- Keeps the inner rings of two bearings apart on a measuring spindle that turns at up to 65 rpm.
- Datum: inner side of the front bearing. The rear bearing's inner side lies 34 mm behind it.
- Bearings: 688, 8 x 16 x 5 mm, inner rings about 10.5 mm across.
- Spindle: 8.005 mm for the first 1 mm and 8.002 mm for the last 1 mm, with 7.7 mm between.
- Snap rings in the housing leave a 13.3 mm opening around it, and the wave washer against the rear bearing's outer ring one of 12.5 mm.
- An end screw M3 squeezes rings and spacer together, with up to 2 kN.
- A tilted ring would show directly in the spindle's runout.
- 200 a year.

Any tilt between the end faces is passed to the inner rings, so parallel faces are the point of this sleeve. It is turned from C45 and both faces are ground, to a length of 34 mm.

The 8.1 mm bore slides freely over the journals, which locate it at both ends with about 0.1 mm of play. It need not centre anything. The outside is 10.5 mm: as much contact as the inner ring offers, without touching the bearing's shield, 1.4 mm clear of the snap rings and 1 mm clear of the wave washer.

A 0.2 mm chamfer on the outer edges leaves about 29 mm² of face. At 2 kN that is 70 MPa, well within the steel.

The model, in CadQuery:

```python
"""Inner spacer."""

import cadquery as cq

SPINDLE_BEARING = (8, 16, 5)
BLOCK_W = 44
SPACER_L, INNER_SPACER = BLOCK_W - 2 * SPINDLE_BEARING[2], (8.1, 10.5)


def make_sleeve(bore, d, length, edge=0):
    sleeve = cq.Workplane("XY").circle(d / 2).extrude(length)
    if edge:
        sleeve = sleeve.edges("%CIRCLE").chamfer(edge)
    return sleeve.faces(">Z").workplane().hole(bore)


result = make_sleeve(*INNER_SPACER, SPACER_L, 0.2)
```
